One pulley on the engine's shaft has to drive three machines through cogged A-section V-belts.

Zero is the shaft's free end, distances toward the engine. The shaft is 25.37 in diameter and 80 long to its shoulder. Its 6.31 key stands 2.9 proud, from 4 to 64. The end has an M8 thread for a flange screw, its head 8.1 high, with a washer 30 across and 3 thick.

The engine runs at 3,600 rpm and gives 24 N m at most. Belt centres and driven pulleys, by pitch diameter:
- fan, two belts at -2 and 13: 180, to turn at 2,000 rpm
- generator at 34: 80, at 4,500 rpm
- pump at 58: 212, at about 1,270 rpm

Note that the first belt runs beyond the shaft's end. Keep the retaining screw from standing out. Rain and dust reach it. 300 a year.

The speeds set the diameters. Fan: 180 x 2,000 / 3,600 = 100. Generator: 80 x 4,500 / 3,600 = 100 again. Pump: 212 x 1,270 / 3,600 = 75. So the pulley has one step, with three grooves on the large end and one on the small.

Separate pulleys would each need a key and a place on an 80 mm shaft. One piece turned from C45 bar keeps all four grooves in line. The smallest groove's floor is 57.6 across, which leaves about 13 mm of steel over the keyway.

The grooves are 12 deep and 11 wide at the pitch line, with 34 degrees between the flanks, as the standard asks for pulleys this small.

The large end overhangs the shaft by 12. I hollow it out to 44, 11 deep, to take the screw's head. With its washer that needs 8.1 + 3 = 11.1, so as drawn the screw still stands out by 0.1. The recess must become 11.5 deep: the head then lies 0.4 below the pulley's face, and the washer, still 0.5 clear of the shaft's end, clamps the pulley as before. The key carries 24 / 0.0127 = 1.9 kN over 60 mm, about 11 MPa. The keyway is broached right through, and the pulley is zinc-plated.

The model, in CadQuery:

```python
"""Engine pulley. z runs along the shaft toward the engine; the shaft's free end, zero in the brief, is at z = -8."""

import math
import cadquery as cq

CRANK_D, CRANK_KEY, CRANK_FROM, CRANK_TO = 25.4, 6.35, -8, 72  # 1 inch keyed shaft
BELT_TOP = 3.3
GROOVE_W, GROOVE_DEPTH, GROOVE_SMALL_PD, GROOVE_SMALL_ANGLE, GROOVE_ANGLE = 11, 12, 118, 34, 38  # ISO 4183 section A, its width at the pitch diameter
FAN_BELT_YS, GENERATOR_BELT_Y, PUMP_BELT_Y = (-10, 5), 26, 50
DRIVE_PD = 100
PUMP_DRIVE_PD = 75
PULLEY_REAR, PULLEY_STEP, PULLEY_FRONT, PULLEY_HUB = -20, 36, 60, 46


def half_section(points):
    """(diameter, z) corners of a round piece."""
    return cq.Workplane("XZ").polyline([(d / 2, z) for d, z in points]).close()


def keyway(width, depth, bore, z0, z1):
    return cq.Workplane("XY", origin=(0, 0, z0)).box(bore / 2 + depth, width, z1 - z0, centered=(False, True, False))


def v_groove(pitch_d, z):
    """The corners of an ISO 4183 A-section groove, toward +z. A belt's flanks close up as it bends, so a small pulley's groove is steeper."""
    slope = math.tan(math.radians(GROOVE_SMALL_ANGLE if pitch_d <= GROOVE_SMALL_PD else GROOVE_ANGLE) / 2)
    top, wide = pitch_d + 2 * BELT_TOP, GROOVE_W / 2 + BELT_TOP * slope
    narrow = wide - GROOVE_DEPTH * slope
    return [(top, z - wide), (top - 2 * GROOVE_DEPTH, z - narrow), (top - 2 * GROOVE_DEPTH, z + narrow), (top, z + wide)]


PULLEY_OUTSIDE = [(DRIVE_PD + 2 * BELT_TOP, PULLEY_REAR), (DRIVE_PD + 2 * BELT_TOP, PULLEY_STEP), (PUMP_DRIVE_PD + 2 * BELT_TOP, PULLEY_STEP), (PUMP_DRIVE_PD + 2 * BELT_TOP, PULLEY_FRONT), (PULLEY_HUB, PULLEY_FRONT), (PULLEY_HUB, CRANK_TO)]
PULLEY_GROOVES = [(DRIVE_PD, y) for y in (*FAN_BELT_YS, GENERATOR_BELT_Y)] + [(PUMP_DRIVE_PD, PUMP_BELT_Y)]
PULLEY_RECESS, CRANK_KEYWAY = 44, 3.2

pulley = half_section([*PULLEY_OUTSIDE, (CRANK_D, CRANK_TO), (CRANK_D, CRANK_FROM - 1), (PULLEY_RECESS, CRANK_FROM - 1), (PULLEY_RECESS, PULLEY_REAR)]).revolve(360, (0, 0, 0), (0, 1, 0))
for groove in PULLEY_GROOVES:
    pulley = pulley.cut(half_section(v_groove(*groove)).revolve(360, (0, 0, 0), (0, 1, 0)))
pulley = pulley.cut(keyway(CRANK_KEY, CRANK_KEYWAY, CRANK_D, PULLEY_REAR, CRANK_TO))

result = pulley
```
